Between a vacuum chamber's DN160 ISO-K flange (ISO 1609) and the pump's base, 133.5 mm lower, this casing surrounds a turbomolecular rotor, holds off 1 bar and is baked at 80 °C. Measured down from the inlet face, it centres a 10 mm thick bearing spider, 135.1 mm across, at 8 mm, which a sprung stack of 135.9 mm rings pushes upward with about 1 kN; at its foot it slides over a 135.9 mm spigot with a 3 mm O-ring in a 131.4 mm groove, and takes four M5 screws from below on a 149 mm circle. At 88.7 mm, in line with one screw, a G1/8 hand knob, 21 mm across, shuts the air inlet with an O-ring on a flat seat 9.4 mm deep; filling a 10 L chamber must take at least a minute, one person lifts the pump, and 2,000 are needed a year.

The casing has to centre the upper bearing over the base, so the spider's seat and the 136 mm bore are turned in one chucking. Aluminium 6061 has about a third of the density of stainless steel, which matters in a pump lifted by hand.

The spider is shrunk into a 135 mm seat, 0.1 mm tight, under a shoulder that takes the stack's 1 kN. Below the flange a 4.3 mm wall carries only 0.1 x 72.3 / 4.3 = 1.7 MPa from the atmosphere. The foot stays 159.5 mm across its corners, to hold M5 threads 15 mm deep outside the bore.

The foot's mouth opens to 138 mm. A free O-ring measures 131.4 + 6 = 137.4 mm, so it enters before it is squeezed.

The vent seat has a 0.8 mm orifice. Its 0.5 mm² passes about 0.1 L/s of air, so 10 L takes some 100 s. Flats and vent are milled after turning.

The model, in build123d:

```python
"""Envelope."""

from math import cos, radians, sin, tan
from build123d import *

HEIGHT = 195
SEAM = 61.5
CASE_D, FLATS, WAIST_D, EDGE = 159.5, 145, 144.6, 0.4
SHOULDER, WAIST_LOW, WAIST_HIGH, FLARE_D = -74, -60, -23, 157  # from the inlet face
ISO_D, ISO_T, ISO_RECESS_D, ISO_RECESS = 180, 12, 153, 4.5  # ISO 1609 DN160 ISO-K
CLAW_IN, CLAW_OUT, CLAW_DEPTH = 165, 175, 2  # ISO 1609 claw groove
RIM_GROOVE_R, RIM_GROOVE_DEPTH, RIM_GROOVE_Z = 2.5, 2, -5.4
LIP_D, LIP = 130, 8
BORE = 136
SPIDER_SEAT_D = 135
BOLT_R = 74.5
BOLT_TAP = 15
G18, G18_CORE = (9.73, 0.907), 8.8  # ISO 228 G1/8
VENT_ANGLE, VENT_Z, VENT_FACE, VENT_SPOT_D = -45, -88.7, 78.9, 22
VENT_DEPTH, VENT_TAP, ORIFICE_D = 9.4, 7.5, 0.8
SPIDER_T = 10
TAP_DRILL = {3: 2.5, 5: 4.2, 8: 6.8}
RUN_OUT = 3
UP, OVER = (Align.CENTER, Align.CENTER, Align.MIN), Rot(180, 0, 0)


def polar(r, angle):
    return r * cos(radians(angle)), r * sin(radians(angle))


def radial(r, angle, z, aside=0):
    """A place on the casing whose z points outward and whose y points up."""
    return Rot(0, 0, angle) * Location(Plane.YZ.offset(r)) * Pos(aside, z)


VENT = radial(VENT_FACE, VENT_ANGLE, VENT_Z)
BOLTS = [polar(BOLT_R, a) for a in range(45, 360, 90)]


def section(*points):
    """Half the section of a turned piece."""
    with BuildSketch(Plane.XZ) as half:
        Polygon(*[(d / 2, z) for d, z, *_ in points], align=None)
        for d, z, size in (p for p in points if len(p) == 3):
            chamfer(half.vertices().sort_by_distance((d / 2, z))[0], size)
    return half.sketch


def drilled(d, depth, thread=None, tapped=0, point=140):
    """A blind hole down from z = 0, with its thread at the major diameter."""
    mouth = [(d, -tapped), (thread, -tapped), (thread, 0)] if thread else [(d, 0)]
    with BuildPart() as hole:
        revolve(section((0, 0), (0, -depth - d / 2 * tan(radians(90 - point / 2))), (d, -depth), *mouth), Axis.Z)
    return hole.part


def tapped(size, depth, point=140):
    return drilled(TAP_DRILL[size], depth + RUN_OUT, size, depth, point)


def make_ring(bore, outside, height, edge=0):
    with BuildPart() as ring:
        Cylinder(outside / 2, height, align=UP)
        Hole(bore / 2)
        if edge:
            chamfer(ring.edges().filter_by(GeomType.CIRCLE), edge)
    return ring.part


foot, seat = SEAM - HEIGHT, -LIP - SPIDER_T
with BuildPart() as envelope:
    revolve(section((BORE + 2, foot), (CASE_D, foot, EDGE), (CASE_D, SHOULDER), (WAIST_D, WAIST_LOW), (WAIST_D, WAIST_HIGH),
                    (FLARE_D, -ISO_T), (ISO_D, -ISO_T, EDGE), (ISO_D, 0, EDGE), (ISO_RECESS_D, 0), (ISO_RECESS_D, -ISO_RECESS),
                    (LIP_D, -ISO_RECESS), (LIP_D, -LIP), (SPIDER_SEAT_D, -LIP), (SPIDER_SEAT_D, seat + 2), (BORE, seat + 0.5),
                    (BORE, foot + 2.5)), Axis.Z)
    with Locations((0, 0, RIM_GROOVE_Z)):
        Torus(ISO_D / 2 - RIM_GROOVE_DEPTH + RIM_GROOVE_R, RIM_GROOVE_R, mode=Mode.SUBTRACT)
    add(Pos(0, 0, -ISO_T) * make_ring(CLAW_IN, CLAW_OUT, CLAW_DEPTH), mode=Mode.SUBTRACT)
    with BuildSketch(Plane.XY.offset(foot)):
        Circle(CASE_D)
        Rectangle(FLATS, FLATS, mode=Mode.SUBTRACT)
    extrude(amount=WAIST_LOW - foot, mode=Mode.SUBTRACT)
    add([Pos(*xy, foot) * OVER * tapped(5, BOLT_TAP) for xy in BOLTS], mode=Mode.SUBTRACT)
    with Locations(VENT):
        Cylinder(VENT_SPOT_D / 2, 2, align=UP, mode=Mode.SUBTRACT)
    add(VENT * drilled(G18_CORE, VENT_DEPTH, G18[0], VENT_TAP, point=180), mode=Mode.SUBTRACT)
    add(VENT * drilled(ORIFICE_D, VENT_DEPTH + 3), mode=Mode.SUBTRACT)

result = envelope.part
```
